Across the front of a round robot base runs an open slot for a laser scanner. We need the cover that closes it from above and hides the works; 300 a year.

Datum: the base's vertical axis at floor level, y to the rear. The slot's back wall is a shallow V in plan: its point is at y -148, and both sides sweep back by 18°. The wall leans back another 2 mm up to its top, which is flat, 138 mm up and rounded by 7 mm along its front edge. The cover should lie on it and lap it, so that no gap shows. The scanner's housing ends at 136 mm.

Four M3 standoffs hang from the deck above and end 140 mm from the floor, at (±85, -205) and (±190, -112). The outer skirt, fitted later from the front, leaves a free radius of 263 mm. The cover carries only itself. Visitors see it from below at a distance.

Between the wall's top at 138 mm and the standoffs at 140 mm there are exactly 2 mm, so the cover is a flat sheet of that thickness. It is laser-cut from black ABS: the colour goes through, the slot looks dark, and no paint is needed. With only its own weight to carry, it needs no ribs or folds.

The outer edge is an arc of 261 mm radius, 2 mm inside the free radius, so the skirt can close past it. The rear edge repeats the wall's V, but 14 mm further back. The wall's lean and its rounded edge use up about 9 mm of that; the cover lies on the remaining 5 mm, and that lap hides the joint. The V's point is rounded with a 60 mm radius.

Four 3.8 mm holes take M3 screws from below. The 0.4 mm of play on each side lets the sheet settle on standoffs that are slightly out of place.

CAD program (CadQuery, mm):

```python
"""Slot ceiling. Here z = 0 is its underside, 138 mm above the floor."""

import math
import cadquery as cq

SIDES = (1, -1)  # the robot's left (+x), then its right
BASE_R = 272
SLOT_APEX, SLOT_SWEEP = -148, 18  # the slot's back wall is a V behind the scanner


def pairs(*points):
    """Each point and its mirror image across x = 0."""
    return [(side * x, *rest) for x, *rest in points for side in SIDES]


SMALL_WELL = (7.5, 3.8)
CEILING_R, CEILING_T, CEILING_LAP, CEILING_SCREWS = 261, 2, 14, pairs((85, -205), (190, -112))


def holes(points, diameter, depth):
    """Round holes, as a tool to cut with."""
    return cq.Workplane("XY").pushPoints(points).circle(diameter / 2).extrude(depth)


def slot_wedge(apex, height):
    """The scanner's fan, seen from above."""
    reach = BASE_R + 30
    end = apex + reach * math.tan(math.radians(SLOT_SWEEP))
    return (
        cq.Workplane("XY")
        .polyline([(0, apex), (-reach, end), (-reach, -reach), (reach, -reach), (reach, end)])
        .close()
        .extrude(height)
        .edges(cq.selectors.NearestToPointSelector((0, apex, height / 2)))
        .fillet(60)
    )


ceiling = (
    cq.Workplane("XY")
    .circle(CEILING_R)
    .extrude(CEILING_T)
    .intersect(slot_wedge(SLOT_APEX + CEILING_LAP, CEILING_T))
    .cut(holes(CEILING_SCREWS, SMALL_WELL[1], CEILING_T))
)

result = ceiling
```
